A small brushed motor in a hobby servo needs a pinion on its shaft for the first reduction, 5 : 1.

The shaft is 1.5 mm, knurled, and ends 1.9 mm above the motor's nose; take the nose as zero. The wheel has 50 teeth, module 0.3, 20°, profile shift −0.45. It stands at 9.0 mm centres and lies between 0.45 and 1.45 mm. Give your teeth 0.02 mm of the backlash; the wheel has the rest.

The motor runs at up to 17,200 rpm and gives 7.5 mN m when stalled. It is pushed into its pocket with the pinion already on, through a hole of 4.5 mm. The ceiling of the space beyond is at 2.3 mm. The teeth run greased. We make 300,000 servos a year, with one motor in each.

Five to one against 50 teeth means 10 teeth of module 0.3. Unshifted they would be undercut; the limit is (17 − 10) / 17 = 0.41, and the +0.45 that matches the wheel clears it. The tips come to 3.87 mm, which passes the 4.5 mm hole.

The load is light: 7.5 mN m at a pitch radius of 1.5 mm is 5 N. Brass carries that, and it turns and hobs quickly from bar.

The bore is 1.45 mm, 0.05 mm under the shaft, so the knurl bites and no key or glue is needed. Between bore and tooth roots 0.53 mm of metal remains to hold the press.

The length is 1.8 mm although the wheel is only 1 mm thick. The extra gives the shaft more grip and covers the wheel by at least 0.3 mm at each side, so small errors in height don't shorten the mesh. The free end is chamfered by 0.15 mm.

The part in build123d (millimetres):

```python
"""Motor pinion. Its lower end is z = 0 here and sits 0.1 mm above the motor's nose; its free end is flush with the shaft's."""

from math import acos, cos, pi, radians, sin, tan
from typing import NamedTuple
from build123d import *

PRESSURE_ANGLE = 20
FAST_LASH = 0.07


class Gear(NamedTuple):
    module: float
    teeth: int
    shift: float
    backlash: float

    @property
    def pitch_r(self):
        return self.module * self.teeth / 2

    @property
    def tip_r(self):
        return self.pitch_r + self.module * (1 + self.shift)

    @property
    def root_r(self):
        return self.tip_r - 2.25 * self.module


def gear_pair(module, pinion_teeth, wheel_teeth, backlash, shift=0.45, pinion_lash=0.02):
    """The wheel loses the profile shift that the pinion gains, and takes the rest of the backlash."""
    return Gear(module, pinion_teeth, shift, pinion_lash), Gear(module, wheel_teeth, -shift, round(backlash - pinion_lash, 2))


MOTOR_PINION, WHEEL_1 = gear_pair(0.3, 10, 50, FAST_LASH)  # the finest hob is module 0.3
BREAK, BORE_BREAK = 0.15, 0.1  # chamfers on gears and in their bores
MOTOR_PINION_L, MOTOR_PINION_BORE = 1.8, 1.45


def polar(r, angle):
    return r * cos(angle), r * sin(angle)


def tooth_gaps(gear):
    """All gaps of an involute spur gear that has a tooth on +X."""
    angle = radians(PRESSURE_ANGLE)
    base_r = gear.pitch_r * cos(angle)
    gap = gear.module * (pi / 2 - 2 * gear.shift * tan(angle)) + gear.backlash

    def flank(r):
        at_r = acos(min(1, base_r / r))
        return polar(r, gap / (2 * gear.pitch_r) + (tan(at_r) - at_r) - (tan(angle) - angle))

    foot_r, past_r = max(base_r, gear.root_r), gear.tip_r + 0.02
    foot, middle, tip = flank(foot_r), flank((2 * foot_r + past_r) / 3), flank(past_r)
    root = tuple(v * gear.root_r / foot_r for v in foot)
    with BuildSketch(mode=Mode.PRIVATE) as one:
        with BuildLine():
            Polyline((gear.root_r, 0), root, *([foot] if foot_r > gear.root_r else []))
            ThreePointArc(foot, middle, tip)
            Line(tip, (past_r + gear.module, 0))
            mirror(about=Plane.XZ)
        make_face()
    with BuildSketch(mode=Mode.PRIVATE) as gaps:
        with PolarLocations(0, gear.teeth, start_angle=180 / gear.teeth):
            add(one.sketch)
    return gaps.sketch


def section(*points):
    """Half the section of a round piece, from (radius, height) corners."""
    with BuildSketch(Plane.XZ, mode=Mode.PRIVATE) as half:
        Polygon(*points, align=None)
    return half.sketch


def bore_side(d, length, edge=BORE_BREAK):
    """The corners of a through bore, from its chamfered top down."""
    return [(d / 2 + edge, length), (d / 2, length - edge), (d / 2, 0)]


tip_r, length = MOTOR_PINION.tip_r, MOTOR_PINION_L
blank = section((tip_r, 0), (tip_r, length - BREAK), (tip_r - BREAK, length), *bore_side(MOTOR_PINION_BORE, length))
gaps = tooth_gaps(MOTOR_PINION)
with BuildPart() as pinion:
    revolve(blank, Axis.Z)
    extrude(gaps, amount=length, dir=(0, 0, 1), mode=Mode.SUBTRACT)

result = pinion.part
```
